The tray joins a grinder's two steel side plates, 396 mm apart inside, and carries cabinet and water tank: 80 kg with water. Positions are (right of centre as seen from the front, ahead of the frame's rear face), in mm.

On top:
- Cabinet: M6 threads in its floor at (±168, 148) and (±168, 26); cable glands in a row from (−120, 38) to (100, 38), nuts 35 across.
- Battery: M6 threads at (−120 and 10, 148 and 84).
- Tank: reaches 436 ahead; M6 screws from above at (±140, 424); drain socket, 26 across, at (150, 318).

Below:
- Pump: M5 at (25 and 95, 401 and 325).
- Valve: M5 at (−128 and −52, 393).
- Earth screws: M5 at (−155, 78) and (40, 426).

A 63 mm dust tube passes upright at (0, −60), behind the frame. 300 a year; wet, with vibration.

The tray is a floor and a cross-member in one, so I make it a single flat plate of S235, laser-cut and welded along both side plates.

Taken as a beam across 396 mm, 80 kg gives 785 × 0.396 / 8 = 39 N m. At 6 mm thick, with the holes taken off, that is under 20 MPa, which leaves plenty for shocks. The thickness is really set by the threads: tank, pump, valve and earth screws are tapped straight into the plate, and 6 mm gives M6 six turns.

Cabinet and battery are screwed from below through 6.6 mm holes. One slot of 266 x 46 mm clears all four glands, so they can be fitted before the cabinet goes on. The drain gets a 36 mm hole. At the rear a tongue, 100 mm wide at its end, runs out 104 mm to hold the dust tube in a 63.3 mm hole.

The model, in FreeCAD:

```python
"""Tray. x runs to the right as seen from the front, and y rearward, with the frame's rear face at y = 618; the underside is z = 0."""

import FreeCAD as App
import Part
from FreeCAD import Vector

INNER_X = 198
REAR_Y = 618
HOSE_BORE = 63
OUTLET_Y = 678
TRAY_T = 6
TRAY_FRONT = 180
TRAY_BACK = 722
CABINET_SCREWS = [(x, y) for x in (-168, 168) for y in (470, 592)]
GLANDS = [(x, 580) for x in (-120, -75, 50, 100)]
FRAME_EARTH_AT = (-155, 540)
STRAP_AT = (40, 192)
BATTERY_AT = (-55, 470)
BATTERY_BOLTS = (130, 64)
TANK_SCREWS_X = 140
TANK_FOOT_Y = 194
DRAIN_AT = (150, 300)
PUMP_AT = (60, 255)
PUMP_BOLTS = (70, 76)
VALVE_AT = (-90, 225)
VALVE_BOLTS = 76
CLEAR = {3: 3.4, 4: 4.5, 5: 5.5, 6: 6.6, 8: 9, 10: 11, 12: 13.5}
WELD_FIT = 0.3


def corners(width, length, centre=(0, 0)):
    return [(centre[0] + i * width / 2, centre[1] + j * length / 2) for i, j in ((-1, -1), (1, -1), (1, 1), (-1, 1))]


def plate(points, thickness):
    """A plate from corners (x, y) or (x, y, radius)."""
    vectors = [Vector(point[0], point[1], 0) for point in points]
    shape = Part.Face(Part.makePolygon(vectors + vectors[:1])).extrude(Vector(0, 0, thickness))
    for x, y, *radius in points:
        if radius:
            middle = Vector(x, y, thickness / 2)
            shape = shape.makeFillet(radius[0], [e for e in shape.Edges if e.CenterOfMass.distanceToPoint(middle) < 0.01])
    return shape


def slot(start, end, width, thickness):
    """A slot along x between two end centres."""
    (x1, y), x2, r = start, end[0], width / 2
    a, b = Vector(x1, y - r, 0), Vector(x2, y - r, 0)
    c, d = Vector(x2, y + r, 0), Vector(x1, y + r, 0)
    wire = Part.Wire([
        Part.LineSegment(a, b).toShape(),
        Part.Arc(b, Vector(x2 + r, y, 0), c).toShape(),
        Part.LineSegment(c, d).toShape(),
        Part.Arc(d, Vector(x1 - r, y, 0), a).toShape(),
    ])
    return Part.Face(wire).extrude(Vector(0, 0, thickness))


BATTERY_SCREWS = corners(*BATTERY_BOLTS, (BATTERY_AT[0], BATTERY_AT[1] + BATTERY_BOLTS[1] / 2))
TANK_FEET = [(side * TANK_SCREWS_X, TANK_FOOT_Y) for side in (-1, 1)]
PUMP_SCREWS = corners(*PUMP_BOLTS, PUMP_AT)
VALVE_SCREWS = [(VALVE_AT[0] + side * VALVE_BOLTS / 2, VALVE_AT[1]) for side in (-1, 1)]

tray = plate([(-INNER_X, TRAY_FRONT), (INNER_X, TRAY_FRONT), (INNER_X, REAR_Y), (110, REAR_Y, 10), (50, TRAY_BACK, 20), (-50, TRAY_BACK, 20), (-110, REAR_Y, 10), (-INNER_X, REAR_Y)], TRAY_T)
tray = tray.cut(slot(GLANDS[0], GLANDS[-1], 46, TRAY_T))
for places, d in (
    ([(0, OUTLET_Y)], HOSE_BORE + WELD_FIT),
    ([DRAIN_AT], 36),
    (CABINET_SCREWS + BATTERY_SCREWS, CLEAR[6]),
    (TANK_FEET, 6),
    ([*PUMP_SCREWS, *VALVE_SCREWS, FRAME_EARTH_AT, STRAP_AT], 5),
):
    for x, y in places:
        tray = tray.cut(Part.makeCylinder(d / 2, TRAY_T + 2, Vector(x, y, -1)))

result = tray
Part.show(result)
```
